Between the mainspring and the main wheel of a clockwork toy, something must let the arbor turn freely one way for winding and drive the wheel the other way, with up to 39 N mm. Seen from the wheel's side, the key winds anticlockwise and the spring drives clockwise. The arbor offers a square of 2.5 mm, 3.2 mm across its corners; the wheel lies against this part and has eight holes of 3 mm at a radius of 6.2 mm through its 0.6 mm thickness. The spring's coils, up to 9.5 mm from the axis, must be kept off the gears, yet two pinions reach to 9.0 mm from the axis in the same plane. Yearly need: 50,000.

One thin disc can do both jobs, as a wall for the coils and as a pawl. It is stamped from tempered strip 0.15 mm thick, with a square hole 0.05 mm over the arbor's square. At 16.8 mm across it covers most of the coils and clears the pinions by 0.6 mm.

Two opposite tongues, 1.3 mm wide, are cut free within the disc. Their last 1.9 mm is bent 15° toward the wheel, so the tips drop about 0.4 mm into its holes. When the key turns, they ride up and click into the next holes, every 45°. When the spring drives, they push end-on.

Each tongue then carries 39 / (2 × 6.2) = 3.1 N. The bent tip's end is square to its slope, so the edge nearer the disc meets the hole's wall first, 1.9 × tan 15° − 0.075 × cos 15° = 0.44 mm off the tongue's line. A push there gives 3.1 × 0.44 / 0.0049 = 280 MPa in bending; tempered strip bears that. Two tongues also keep the push balanced about the arbor. Spring steel is needed for the clicking.

The part in FreeCAD (millimetres):

```python
"""Ratchet. A disc that keeps the spring's coils off the gears, with two tongues that dip into the main wheel's holes and push it clockwise about z."""

import FreeCAD as App
import Part
from FreeCAD import Vector
from math import cos, radians, sin, sqrt, tan

TIN = 0.2  # tinplate
RUN = 0.1  # play of a pivot in its pierced hole
SEAT = 2.5
SEAT_D = 3.2
RATCHET_PLAY = 0.05
RATCHET_T = 0.15
RATCHET_D = 16.8
RATCHET_R = 6.2
RATCHET_HOLE_D = 3
TONGUE_W, TONGUE_L, TONGUE_TIP, TONGUE_DIP, TONGUE_GAP = 1.3, 4.7, 1.9, 15, 0.4


def polar(r, angle):
    return Vector(r * cos(radians(angle)), r * sin(radians(angle)), 0)


def strip(points, t=TIN, radii=None):
    """Section of a sheet along its middle line, with an inner radius at each corner (half the thickness if not given)."""
    points = [Vector(x, y, 0) for x, y in points]
    ways = [(b - a).normalize() for a, b in zip(points, points[1:])]
    radii = radii or [t / 2] * len(ways)
    sides, ends = [], []
    for half in (t / 2, -t / 2):
        aside = lambda p, way: p + Vector(-way.y, way.x, 0) * half
        first = at = aside(points[0], ways[0])
        edges = []
        for corner, a, b, r in zip(points[1:], ways, ways[1:], radii):
            turn = a.getAngle(b)
            back = (r + t / 2) * tan(turn / 2)
            start, end = aside(corner - a * back, a), aside(corner + b * back, b)
            bulge = (end - start).Length / 2 * tan(turn / 4)
            middle = (start + end) * 0.5 + (a - b).normalize() * bulge
            edges += [Part.LineSegment(at, start).toShape(), Part.Arc(start, middle, end).toShape()]
            at = end
        last = aside(points[-1], ways[-1])
        sides.append(edges + [Part.LineSegment(at, last).toShape()])
        ends.append((first, last))
    root_end, tip_end = [Part.LineSegment(p, q).toShape() for p, q in zip(*ends)]
    return Part.Face(Part.Wire(sides[0] + [tip_end] + sides[1][::-1] + [root_end]))


def fold(root, along, toward, width, points, t=TIN, radii=None):
    """A strip of that width from its root; its points are measured along and toward."""
    normal = along.cross(toward)
    section = strip(points, t, radii)
    section.Placement = App.Placement(root - normal * (width / 2), App.Rotation(along, toward, normal, "XYZ"))
    return section.extrude(normal * width)


tip = sqrt((RATCHET_HOLE_D / 2) ** 2 - (TONGUE_W / 2) ** 2) - 0.05
knee = TONGUE_L + tip - TONGUE_TIP
dip = polar(TONGUE_TIP / cos(radians(TONGUE_DIP)), TONGUE_DIP)

seat_w = SEAT + RATCHET_PLAY
seat = Part.makeCylinder((SEAT_D + RUN) / 2, RATCHET_T).common(
    Part.makeBox(seat_w, seat_w, RATCHET_T, Vector(-seat_w / 2, -seat_w / 2, 0)))

gap_l = TONGUE_L + tip + 2 * TONGUE_GAP
gap = Part.makeBox(RATCHET_R, gap_l, RATCHET_T,
                   Vector(RATCHET_R - TONGUE_W / 2 - TONGUE_GAP, TONGUE_L - gap_l, 0))
upright = [e for e in gap.Edges if e.BoundBox.XLength < 0.01 and e.BoundBox.YLength < 0.01]
gap = gap.makeFillet(TONGUE_GAP / 2, upright)
gaps = [gap, gap.rotated(Vector(0, 0, 0), Vector(0, 0, 1), 180)]

ratchet = Part.makeCylinder(RATCHET_D / 2, RATCHET_T).cut([seat] + gaps)

tongues = []
for side in (1, -1):
    root = Vector(side * RATCHET_R, side * TONGUE_L, RATCHET_T / 2)
    tongues.append(fold(root, Vector(0, -side, 0), Vector(0, 0, 1), TONGUE_W,
                        [(-TONGUE_GAP / 2, 0), (knee, 0), (knee + dip.x, dip.y)], RATCHET_T, [5 * RATCHET_T]))

result = ratchet.fuse(tongues).removeSplitter()
Part.show(result)
```
